Controls and camera of a robotic mower share one panel along its back. Mower coordinates: x to the tail, ±y, z up.

- Shell window: x = -345 to -7, half-width 55 to 58, in a 2.8 mm skin supplied as a surface. Eight ears (x, ±y, z): -328, 48, 164; -180, 52.5, 208; -100, 52.5, 219; -18, 46, 218.
- Camera module: 96 mm wide, x = -313 to -238, seat z = 188, with a foot that runs on to x = -344. M3 screws: (-328, ±31.5), z = 186.5, and (-248.5, ±32.5), z = 188. Two screw heads with 6.4 mm washers stand out under it at (-293, ±39). Its O-ring, 45 x 2, seals on the seat round x = -275, y = 0; inside that ring a hand must reach its plug, which stands below at x = -288, y = 0.
- Status pane: 1.4 mm, x = -192 to -140.
- Stop button: x = -112, floor z = 230.5, guide posts at y = ±17.
- Height shaft: 8 mm, x = -51; knob's rim at z = 247, 36 mm inside.
- Keys, 10 mm: (-54, ±35), (-25, ±33).
- Rain pins, 2.5 mm: (-222, ±4.5), z = 236.
- Keypad board underneath: z = 222.4 to 224, resin on its back.
- Sun, rain; 100,000 a year.

The panel lies in full sun, so it is moulded in ASA, coloured through in black. It continues the shell's skin with a 0.3 mm seam, and eight bosses meet the ears.

Water decides most of the rest. The stop button's well has six drains and the rain pocket two. Round the shaft, a turret rises to z = 249, so the knob's rim hangs 2 mm below its top. What still gets in runs down a sleeve that passes through the keypad board and its resin.

A thin wall hangs round the board and reaches 4 mm below it, to hold the resin while it sets. Six bosses carry the board at the height that the keys need.

The console's top is raised, and recessed by 1.5 mm for the status pane. Under the camera, a 40 mm port lets fingers reach the plug. Four bosses there take M3 inserts, so the module can be removed repeatedly.

The part in build123d (millimetres):

```python
"""Spine."""

import functools
import math
from build123d import *

WALL = 3
SKIN = 2.8
SLIGHT = math.tan(math.radians(0.6))  # draft of ribs, bosses and bores
SEAM = 0.3
CORNER_R = WALL / 2
THIN_R = 1.2
SMALL = (2.9, 2.3, 3.2, 6)
BOARD_T = 1.6
RESIN_T = 3.4  # poured on the keypad board's back
SHELL_ROWS = [
    (-390, 100, 66, 99, 0, 74, 93, 80, 88),
    (-386, 128, 75, 126, 0, 86, 110, 95, 96),
    (-373, 147, 77, 144, 1, 112, 116, 124, 101),
    (-350, 168, 78, 163, 3, 144, 122, 156, 104),
    (-318, 187, 78, 181, 6, 168, 127, 177, 107),
    (-275, 204, 78, 198, 8, 181, 134, 189, 112),
    (-230, 216, 77, 210, 10, 188, 141, 196, 118),
    (-190, 225, 76, 218, 11, 190, 147, 201, 124),
    (-158, 230, 75, 224, 10, 178, 156, 206, 128),
    (-130, 234, 74, 228, 6, 134, 190, 194, 132),
    (-100, 236, 72, 230, 3, 97, 213, 156, 136),
    (-68, 237, 68, 232, 1, 79, 222, 106, 142),
    (-30, 235, 62, 230, 0, 71, 223, 96, 148),
    (20, 228, 55, 224, 0, 63, 218, 87, 156),
    (80, 219, 50, 215, 0, 57, 210, 74, 164),
    (145, 208, 46, 205, 0, 53, 200, 63, 168)]
SPINE = [(-345, 55, 18), (-150, 58, 400), (-7, 55, 22)]
SPINE_EARS = [(-328, 48, 164), (-180, 52.5, 208), (-100, 52.5, 219), (-18, 46, 218)]  # x, y, seat
CONSOLE = [(-241, 48, 1), (-122, 46, 20), (-80, 20, 8)]
CONSOLE_Z, CONSOLE_SLOPE = 250, 0.03
RAIN_POCKET = [(-234, 24, 2), (-200, 18, 3)]
RAIN_Z, RAIN_AT = 236, (-222, 4.5)
RAIN_STEP, RAIN_NOTCH = [(-213, 14, 1.5), (-200.3, 13, 1.5)], (-200, 27)
RAIN_DRAIN = (-227, 15, 4)  # x, y, diameter
STATUS = [(-192, 22, 2), (-140, 15, 2)]
GATE_NOTCH = (8, 0.5)  # in the status pane's recess, for the stub of the pane's gate: width and depth
STOP_X = -112
STOP_FLOOR = 230.5
STOP_PLAN = [(-21, 12, 3), (0, 29.5, 4), (19, 14, 3)]
STOP_POST_Y = 17
STOP_DRAINS = [(-8.7, 15.3, 7), (8.7, 15.3, 7), (0, 24.7, 4)]
KNOB_X = -51
KNOB_Z = 247
KEYS = [(-54, 35), (-25, 33)]
KEY_D = 10
KEY_FOOT = (16, 1.2)
KEYPAD_Z = 222.4
KEYPAD_PLAN = [(-228, 9.5, 3), (-201, 9.5, 3), (-194, 26, 3), (-143, 26, 3), (-131, 9.2, 3), (-94, 9.2, 3), (-81, 38, 3), (-60, 46, 3), (-33, 46, 3), (-27, 42.3, 3), (-15, 42.3, 3)]
KEYPAD_SCREWS = [(-150, 21), (-74, 34), (-39.5, 41)]
MODULE = [(-313, 42, 2), (-305, 48, 2), (-238, 48, 3)]
MODULE_Z = 188
FOOT_SCREW, REAR_SCREW, COVER_SCREW = (-328, 31.5), (-248.5, 32.5), (-293, 39)
PORT_X, PORT_D = -275, 40  # fingers reach the camera's plug through it
SHAFT_D = 8


def console_top(x, up=0):
    return CONSOLE_Z + CONSOLE_SLOPE * x + up


def above(level, up):
    """A sloping level, raised by up."""
    return lambda x, y: level(x, up)


def pairs(places):
    """Each place and its mirror image across the centre line."""
    return [(p[0], side * p[1], *p[2:]) for p in places for side in (-1, 1)]


def whole(half):
    """An outline from its half, which runs from nose to tail."""
    return [(p[0], -p[1], *p[2:]) for p in half] + [p for p in half[::-1] if p[1]]


def oblong(length, width, r, x=0, y=0):
    return [(x + a * length / 2, y + b * width / 2, r) for a, b in ((-1, -1), (1, -1), (1, 1), (-1, 1))]


def corners_of(plan, inset):
    """The corners of a plan moved inward: point, way in, way out, turn, radius."""
    points = [Vector(p[0], p[1]) for p in plan]
    hand = math.copysign(1, sum(a.cross(b).Z for a, b in zip(points, points[1:] + points[:1])))
    for k, p in enumerate(points):
        a, b = (p - points[k - 1]).normalized(), (points[(k + 1) % len(points)] - p).normalized()
        turn = math.atan2(a.cross(b).Z, a.dot(b))
        radius = plan[k][2] if len(plan[k]) > 2 else 0
        yield (p + Vector(0, 0, hand).cross(a + b) * (inset / (1 + a.dot(b))), a, b, turn,
               radius and max(radius - inset * hand * math.copysign(1, turn), 0.4))


def outline(plan, z, inset=0):
    """A plan of (x, y, corner radius) as a wire at height z, which may be a function of x and y."""
    lift = lambda p: Vector(p.X, p.Y, z(p.X, p.Y) if callable(z) else z)
    bends = []
    for p, a, b, turn, r in corners_of(plan, inset):
        back = r * math.tan(abs(turn) / 2)
        bends.append([lift(p - a * back), lift(p + (b - a).normalized() * (r / math.cos(turn / 2) - r)), lift(p + b * back)] if r else [lift(p)])
    edges = []
    for bend, following in zip(bends, bends[1:] + bends[:1]):
        edges += [Edge.make_three_point_arc(*bend)] if len(bend) > 1 else []
        edges.append(Edge.make_line(bend[-1], following[0]))
    return Wire(edges)


def taper(plan, *levels):
    """A drafted body through levels of (z, inset)."""
    return Solid.make_loft([outline(plan, z, inset) for z, inset in levels], ruled=True)


def prism(plan, z0, z1, inset=0):
    return Solid.extrude(Face(outline(plan, z0, inset)), (0, 0, z1 - z0))


def section_of(profile):
    """A half section (r, z) to revolve about z."""
    return Face(Wire.make_polygon([(r, 0, z) for r, z in profile]))


def turned(profile):
    return Solid.revolve(section_of(profile), 360, Axis.Z)


def post(x, y, root, tip, d, draft=SLIGHT):
    """A boss or core pin, d across at its tip, that widens toward its root."""
    wide = d / 2 + abs(tip - root) * draft
    return turned([(0, root), (wide, root), (d / 2, tip), (0, tip)]).moved(Location((x, y, 0)))


def pin(x, y, z0, z1, d):
    return Solid.make_cylinder(d / 2, abs(z1 - z0), Plane((x, y, min(z0, z1))))


def pilot(x, y, mouth, floor, screw):
    """A drafted hole for a thread-forming screw."""
    return post(x, y, mouth, floor, screw[1] + 0.15 - 2 * SLIGHT * abs(floor - mouth))


def dam(plan, board_top, root):
    """A wall that hangs round a board. The board lies against its ledge, and resin poured on the board's back seals the room above."""
    lip = board_top - BOARD_T - RESIN_T - 0.6
    lean = lambda z: (z - lip) * SLIGHT
    return one(taper(plan, (lip, -1.3), (root, -1.3 - lean(root))).cut(taper(plan, (lip, -0.3), (board_top, lean(board_top) - 0.3)),
                                                                         taper(plan, (board_top - 1, 0.3), (root + 1, 0.3 + lean(root)))))


def one(shape):
    return max(shape.solids(), key=lambda s: s.volume)


def edges_at(body, z):
    """A body's edges at height z, which may be a function of x and y."""
    return ShapeList(edge for edge in body.edges() if all(abs(p.Z - (z(p.X, p.Y) if callable(z) else z)) < 0.01 for p in edge.positions((0, 0.5, 1))))


def rounded(body, z, r=CORNER_R):
    """The body with its edges at height z rounded."""
    return body.fillet(r, edges_at(body, z))


def blend(rows, count):
    """Rows at even steps along the cubic B-spline that the given rows steer."""
    rows = [[2 * a - b for a, b in zip(rows[0], rows[1])], *rows, [2 * a - b for a, b in zip(rows[-1], rows[-2])]]
    out = []
    for i in range(count):
        s = i * (len(rows) - 3) / (count - 1)
        k = min(int(s), len(rows) - 4)
        t = s - k
        weights = ((1 - t) ** 3 / 6, (3 * t ** 3 - 6 * t * t + 4) / 6, (-3 * t ** 3 + 3 * t * t + 3 * t + 1) / 6, t ** 3 / 6)
        out.append([sum(w * v for w, v in zip(weights, column)) for column in zip(*rows[k:k + 4])])
    return out


def steered(points):
    """A wire of the cubic B-spline that the points steer, closed by a straight line."""
    spans = len(points) - 3
    return Wire([Edge.make_bspline(points, [0] * 3 + list(range(spans + 1)) + [spans] * 3, 3), Edge.make_line(points[-1], points[0])])


def toward(p, q, by):
    return p + (q - p) * min(by / (q - p).length, 0.42)


def sculpted(halves, inset):
    """A smooth body through half sections, its surface moved inward by inset."""
    net = [[Vector(p.X, -p.Y, p.Z) for p in row[:0:-1]] + row for row in halves]
    unit = lambda a, b: (b - a).normalized() if (b - a).length else Vector()
    wires = []
    for i, row in enumerate(net):
        points = []
        for j, p in enumerate(row):
            sideways = unit(row[max(j - 1, 0)], p) + unit(p, row[min(j + 1, len(row) - 1)])
            lengthways = unit(net[i - 1][j], p) + unit(p, net[i + 1][j]) if 0 < i < len(net) - 1 else Vector(1, 0, 0)
            points.append(p - lengthways.cross(sideways).normalized() * inset)
        wires.append(steered(points))
    return Solid.make_loft(wires)


def shell_section(x, top, crease_y, crease_z, crown, shoulder_y, shoulder_z, rim_y, rim_z):
    crease, shoulder, rim = Vector(x, crease_y, crease_z), Vector(x, shoulder_y, shoulder_z), Vector(x, rim_y, rim_z)
    wing = shoulder - crease
    out = Vector(0, -wing.Z, wing.Y).normalized() * crown
    a, b = crease + wing * 0.33 + out, crease + wing * 0.7 + out
    hood = Vector(x, crease_y * 0.55, top - (top - crease_z) * 0.2)
    return [Vector(x, 0, top), hood, toward(crease, hood, 4), crease, toward(crease, a, 4), a, b,
            toward(shoulder, b, 9), shoulder, toward(shoulder, rim, 9), rim, rim + Vector(0, 2, -22)]


@functools.cache
def skin(inset=0, first=0, last=31):
    """The body that the shell and this panel are cut from."""
    return sculpted([shell_section(*row) for row in blend(SHELL_ROWS, 31)][first:last], inset)


def surface_at(body, x, y):
    """The point of a body's top over x and y, and the normal there."""
    return max(body.find_intersection_points(Axis((x, y, 0), (0, 0, 1))), key=lambda hit: hit[0].Z)


def skin_z(x, y):
    return surface_at(skin(), x, y)[0].Z


def hanging(x, y, tip, d, depth=SKIN / 2, draft=SLIGHT, body=skin):
    """A boss that hangs from a sculpted wall, and ends inside it."""
    point, normal = surface_at(body(), x, y)
    return one(post(x, y, point.Z + 15, tip, d, draft) - Solid.make_cylinder(40, 60, Plane(point - normal * depth, z_dir=normal)))


def window(plan, inset=0):
    return taper(plan, (152, inset + 0.45), (252, inset - 0.45))


def stop_plan():
    return [(STOP_X + x, y, r) for x, y, r in whole(STOP_PLAN)]


INSERT_M3 = (4, 4)  # hole and length of a heat-set insert
FOOT_SEAT = 186.5
KEY_Z = KEYPAD_Z + BOARD_T
RING_Z, RAIN_PIN_D, SLEEVE_D = 238.2, 2.5, 13.6


def console_room():
    """The inside of the console, with its corners rounded."""
    knee, roof = above(console_top, -7), above(console_top, -SKIN)
    sections = [outline([(x, y, max(r, inset + 2)) for x, y, r in whole(CONSOLE)], z, inset) for z, inset in ((205, 2), (knee, 6), (roof, 11))]
    room = Solid.make_loft(sections, ruled=True)
    return room.fillet(CORNER_R, edges_at(room, knee) + edges_at(room, roof))


def keypad_boss_top(x, y):
    return (console_top(x) if x < STOP_X else skin_z(x, y)) - SKIN


module, pocket, step, console = whole(MODULE), whole(RAIN_POCKET), whole(RAIN_STEP), whole(CONSOLE)
notches, lip = [oblong(7, 5, 1, x, y) for x, y in pairs([RAIN_NOTCH])], KEYPAD_Z - RESIN_T - 0.6
gate_notch = oblong(2 * GATE_NOTCH[1], GATE_NOTCH[0], 0, STATUS[0][0])
turret = lambda by: turned([(0, 220), (17.6 - by, 220), (16.6 - by, KNOB_Z + 2 - by), (0, KNOB_Z + 2 - by)]).moved(Location((KNOB_X, 0, 0)))
with BuildPart() as room:
    add(one(skin(SKIN) & prism(whole(SPINE), 150, 260, -4)))
    add([console_room(), rounded(turret(2.5), KNOB_Z - 0.5, THIN_R)])
    add([taper(module, (MODULE_Z - 2.6, -2.9), (250, -4.1)), taper(pocket, (RAIN_Z - 2.5, -0.5), (250, -5)),
         taper(stop_plan(), (STOP_FLOOR - 2.5, -2.4), (252, -2.8))], mode=Mode.SUBTRACT)
    # the keypad's wall, and a sleeve that leads the rain round the knob's shaft past the keypad
    add([dam(whole(KEYPAD_PLAN), KEY_Z, 255), post(KNOB_X, 0, 255, lip, SLEEVE_D - 0.2)], mode=Mode.SUBTRACT)
with BuildPart() as spine:
    add(one(skin() & window(whole(SPINE), SEAM)))
    add([taper(console, (206, -0.8), (above(console_top, -5.5), 3.4), (above(console_top, 0), 9.6)), turret(0),
         turned([(21.9, 232.6), (26.3, 232.6), (25, RING_Z), (22.4, RING_Z)]).moved(Location((KNOB_X, 0, 0))),
         taper(module, (183, -2.6), (MODULE_Z, -2.5))])
    add(room.part, mode=Mode.SUBTRACT)
    add([taper(module, (MODULE_Z, -0.4), (250, -1.5)), taper(pocket, (RAIN_Z, 1.5), (250, -3)), taper(stop_plan(), (STOP_FLOOR, -0.3), (252, -0.6)),
         *(taper(recess, (above(console_top, -1.5), 0), (252, -0.1)) for recess in (whole(STATUS), gate_notch)), prism(whole(STATUS), 235, 252, 3),
         *(taper(notch, (above(console_top, -1.2), 0.3), (252, -0.3)) for notch in notches), taper(oblong(4, 1.2, 0, KNOB_X + 24), (RING_Z - 0.6, 0.3), (RING_Z + 0.1, 0))], mode=Mode.SUBTRACT)
    add(taper(step, (RAIN_Z - 1, 0), (RAIN_Z + 1.5, 0.8)))
    # bosses for the shell's ears, the keypad and the camera module
    add([hanging(x, y, z, SMALL[3]) for x, y, z in pairs(SPINE_EARS)])
    add([post(x, y, keypad_boss_top(x, y) + 1, KEYPAD_Z + BOARD_T, SMALL[3]) for x, y in pairs(KEYPAD_SCREWS)])
    add([post(x, y, 177.5, FOOT_SEAT, 7.6) for x, y in pairs([FOOT_SCREW])] + [post(x, y, MODULE_Z - 1, MODULE_Z - 9, 8) for x, y in pairs([REAR_SCREW])])
    add([post(x, y, RAIN_Z - 1, KEY_Z, 5.5) for x, y in pairs([RAIN_AT])])
    add([post(STOP_X, 0, STOP_FLOOR - 1, STOP_FLOOR + 2.5, 4.4), *(hanging(x, y, KEY_Z + KEY_FOOT[1] * 0.8, KEY_FOOT[0] + 1.2) for x, y in pairs(KEYS))])
    holes = [pilot(x, y, z, skin_z(x, y) - 1.8, SMALL) for x, y, z in pairs(SPINE_EARS)]
    holes += [pilot(x, y, KEY_Z, keypad_boss_top(x, y) + 0.8, SMALL) for x, y in pairs(KEYPAD_SCREWS)]
    holes += [pin(x, y, FOOT_SEAT - 7, FOOT_SEAT + 1, INSERT_M3[0]) for x, y in pairs([FOOT_SCREW])]
    holes += [pin(x, y, MODULE_Z - 7, MODULE_Z + 1, INSERT_M3[0]) for x, y in pairs([REAR_SCREW])]
    holes += [pin(x, y, MODULE_Z - 5, MODULE_Z + 1, 7) for x, y in pairs([COVER_SCREW])]
    holes += [post(x, y, KEY_Z, KEY_Z + 5.8, KEY_D + 3.6) for x, y in pairs(KEYS)]
    holes += [pin(x, y, KEY_Z, 245, KEY_D + 0.5) for x, y in pairs(KEYS)] + [pin(x, y, KEY_Z, RAIN_Z + 1, RAIN_PIN_D - 0.05) for x, y in pairs([RAIN_AT])]
    holes += [pin(x, y, RAIN_Z - 5, RAIN_Z + 1, d) for x, y, d in pairs([RAIN_DRAIN])]
    holes += [pin(STOP_X + x, y, STOP_FLOOR - 4, STOP_FLOOR + 1, d) for x, y, d in pairs([(0, STOP_POST_Y, SMALL[3] + 0.4), *STOP_DRAINS])]
    add(holes + [post(KNOB_X, 0, lip - 1, 255, SHAFT_D + 1.6), pin(PORT_X, 0, 180, 195, PORT_D)], mode=Mode.SUBTRACT)

result = spine.part
```
